A hydraulic rotator carries a harvester head through this seat on top of the head's hollow tilt frame. Requirements, with the rotator's axis as datum and y to the rear:

- The rotator's flange is 240 mm in diameter, with a 100 mm pilot 8 mm long and six M16 bolts on a 200 mm circle, the first at 30° from x. Bolts enter from below.
- Two ribs stand under the seat, with inner faces at x = ±125.
- The frame's front skin has its inner face at y = −98. Two upright ears of it rise past the seat, outside x = ±125 and in front of that line.
- The rear skin's outer face ends at about y = 130, just below the seat. Sloping shoulder plates end at x = ±176.
- Load: 20 kN hanging, with jerks, and 2.7 kNm of turning torque.
- 300 are needed a year.

The rotator needs a flat seat under its whole flange, which reaches 120 mm forward, beyond the front skin. So the plate has a tongue 249.6 mm wide that passes between the ears with 0.2 mm a side and ends at y = −128. Behind it the plate widens to 390 mm, to cover the ribs and shoulders, and overhangs the rear skin by 8 mm for a weld.

It is laser-cut from 20 mm S355. Four of the bolts sit 38 mm inside the ribs, and two midway between the ribs, where the plate bends most. Each rib holds 10 kN and each pair of bolts pulls with 6.7 kN, so the moment there is 10 × 125 − 6.7 × 86.6 = 670 Nm. The holes leave 130 mm of the plate's 266 mm, and these bend to 77 MPa. The steel yields at 345 MPa, which leaves ample room for jerks.

The bolt holes are 17.5 mm. The middle hole is 100.5 mm, so the pilot centres the rotator, while the clamped bolts take the torque: 2,700 / (6 × 0.1) = 4.5 kN each.

The model, in build123d:

```python
"""Crown plate. The rotator's axis stands at x = 0, y = 130; the plate's underside lies in z = 0."""

import math
from build123d import *

FIT = 0.2  # play in a joint that is welded
TILT_Y = 280
TILT_Z = 720
LEG_R = 70
SKIN_T = 8
KNEE_Z = 1230
EAR_Y, EAR_Z, EAR_TOP, NAPE_Y = 10, 1490, 1576, 260
CROWN_Z = 1475
CROWN_T = 20
CROWN_X = 125
ROTATOR_Y = 130
ROTATOR_PCD = 200
M3 = 3
M4 = 4
M5 = 5
M6 = 6
M8 = 8
M10 = 10
M12 = 12
M14 = 14
M16 = 16
M20 = 20
CLEAR = {M3: 3.2, M4: 4.5, M5: 5.5, M6: 6.6, M8: 9, M10: 11, M12: 13.5, M14: 15, M16: 17.5, M20: 22}
ROTATOR_BOLTS = (ROTATOR_PCD, 6, 30)


def sin(angle):
    return math.sin(math.radians(angle))


def cos(angle):
    return math.cos(math.radians(angle))


def tan(angle):
    return math.tan(math.radians(angle))


def polar(radius, angle, about=(0, 0)):
    return (about[0] + radius * cos(angle), about[1] + radius * sin(angle))


def bearing_of(a, b):
    return math.degrees(math.atan2(b[1] - a[1], b[0] - a[0]))


def circle_of(pcd, count, start=0, about=(0, 0)):
    return [polar(pcd / 2, start + 360 * k / count, about) for k in range(count)]


def both(points):
    """The points and their mirror images across x = 0, in the order of an outline."""
    return [*points, *[(-p[0], *p[1:]) for p in reversed(points) if p[0]]]


def outline(points):
    """A sketch through corners (x, y) or (x, y, radius)."""
    with BuildSketch() as sketch:
        with BuildLine():
            turn = sum(a[0] * b[1] - b[0] * a[1] for a, b in zip(points, [*points[1:], points[0]]))
            Polyline(*[p[:2] for p in (points if turn > 0 else points[::-1])], close=True)
        make_face()
        for corner in (p for p in points if len(p) > 2):
            fillet(sketch.vertices().sort_by_distance((*corner[:2], 0))[0], corner[2])
    return sketch.sketch


def bore_through(d, points):
    """Through holes along z in the piece being built."""
    with Locations(*points):
        Cylinder(d / 2, 400, mode=Mode.SUBTRACT)


FRONT_PATH = [(TILT_Y - LEG_R, TILT_Z + LEG_R), (TILT_Y - LEG_R, KNEE_Z), (EAR_Y, EAR_Z), (EAR_Y, EAR_TOP)]
REAR_PATH = [(TILT_Y + LEG_R - SKIN_T, TILT_Z + LEG_R), (TILT_Y + LEG_R - SKIN_T, KNEE_Z), (NAPE_Y - SKIN_T, CROWN_Z - 3)]
FRONT_LEAN, REAR_LEAN = (bearing_of(*path[1:3]) - 90 for path in (FRONT_PATH, REAR_PATH))


def box_front(z):
    """The y of the front skin's inner face at height z in the frame, between the skin's two bends."""
    return FRONT_PATH[1][0] + SKIN_T / cos(FRONT_LEAN) - (z - KNEE_Z) * tan(FRONT_LEAN)


front = box_front(CROWN_Z)
with BuildPart() as plate:
    extrude(outline(both([(CROWN_X - FIT, EAR_Y - 8, 10), (CROWN_X - FIT, front), (195, front), (195, NAPE_Y + 8, 15)])),
            CROWN_T)
    bore_through(CLEAR[M16], circle_of(*ROTATOR_BOLTS, (0, ROTATOR_Y)))
    bore_through(100.5, [(0, ROTATOR_Y)])  # the rotator's pilot

result = plate.part
```
